Design the bar that pushes eight disposable tips off a pipette head. Heights are from the rims of the seated tips.

Tips stand at 9 mm pitch and are 7.3 mm outside, 5.2 mm inside. Each sits on a cone that is 5.45 mm thick at 3 mm and widens to 7 mm at 5 mm. While tips are being fitted, cones and tips can spring up 1 mm, and they mustn't touch the bar.

The bar is carried by a two-part cover that closes round it. The cover's floor, from 4 to 5.4 mm, has a slot 73.8 mm long at the middle and 10.8 mm wide. Above the floor the cover stays open over the whole slot, and a pocket of 70.4 x 12.8 mm widens it up to 7 mm, where the cover pushes down along both long sides.

It moves 6.5 mm down with at most 50 N. The tips hold by 0.04 mm of press on a taper of 0.07 mm per mm, so please don't break all eight loose at once. Steam at 121 °C, 20,000 a year.

Eight tips that let go together would add their peaks, so the underside is arched by 1.2 mm. The outer four tips are met after 1.5 mm, the next two about 0.2 mm later and the middle two 0.2 mm after that. A tip is loose after 0.04 / 0.07 = 0.6 mm, so the peaks still overlap but don't coincide.

The arch alone would bring the ends too close to the outer tips. A recess keeps 1.5 mm there, and 0.5 mm remains when the cones spring up.

The holes are 6 mm. They pass the cone and still leave a 0.65 mm ring of each rim to press on. If the outer four tips took all 50 N, the two at the ends would bear on the whole ring of 13.6 mm², with 12.5 / 13.6 = 0.9 MPa. Over the other two the recess runs out into the arch, so only the outer half of the ring bears, about 6.5 mm², with 12.5 / 6.5 = 1.9 MPa. PP yields at about 30 MPa. Above a floor at most 1.7 mm thick over the tips, the bar is hollow, which makes room for the cones' 7 mm part.

A flange of 70 x 12.6 x 1.6 mm lies in the cover's pocket, so no screws are needed. PP stands the steam, and the bar is moulded in a straight pull.

The model, in CadQuery:

```python
"""Stripper. Arched, so that the outer tips go first; recessed over these, so that the sprung cones reach their stop before a tip touches it. Z = 0 is its lower edge, 0.8 mm above the rims of the seated tips."""

import cadquery as cq

channels, pitch = 8, 9
channel_x = [pitch * (k - (channels - 1) / 2) for k in range(channels)]
tip_len = 50
tip_collar_d = 7.3
barrel_d = 7
stripper_z, stripper_len, stripper_arch = 50.8, 73.2, 1.2
stripper_depth, stripper_floor, stripper_h, stripper_flange, stripper_hole = 10.6, 2.4, 6.2, (70, 12.6, 1.6), 6
tip_gap = 1.5  # from the outer tips to the stripper's recessed face


def at_height(z):
    return cq.Workplane("XY", origin=(0, 0, z))


def rounded_rect(length, width, radius):
    return cq.Sketch().rect(length, width).vertices().fillet(radius)


flange_len, flange_w, flange_h = stripper_flange
body = (
    at_height(stripper_h)
    .placeSketch(rounded_rect(stripper_len, stripper_depth, 1.5))
    .extrude(-stripper_h, taper=1)
)
flange = at_height(stripper_h).rect(flange_len, flange_w).extrude(-flange_h)
recess = (
    at_height(stripper_h)
    .placeSketch(rounded_rect(2 * channel_x[-1] + barrel_d + 0.8, barrel_d + 0.9, 1.5))
    .extrude(stripper_floor - stripper_h, taper=1)
)
arch = (
    cq.Workplane("XZ")
    .moveTo(-stripper_len / 2, -0.1)
    .threePointArc((0, stripper_arch), (stripper_len / 2, -0.1))
    .close()
    .extrude(stripper_depth, both=True)
)
tip_recess = (
    at_height(tip_len + tip_gap - stripper_z)
    .slot2D(2 * channel_x[-1] + tip_collar_d + 0.7, tip_collar_d + 0.7)
    .extrude(-tip_gap, taper=-5)
)
holes = (
    at_height(stripper_h)
    .pushPoints([(x, 0) for x in channel_x])
    .circle(stripper_hole / 2)
    .extrude(-stripper_h)
)

result = body.union(flange).cut(recess).cut(arch).cut(tip_recess).cut(holes)
```
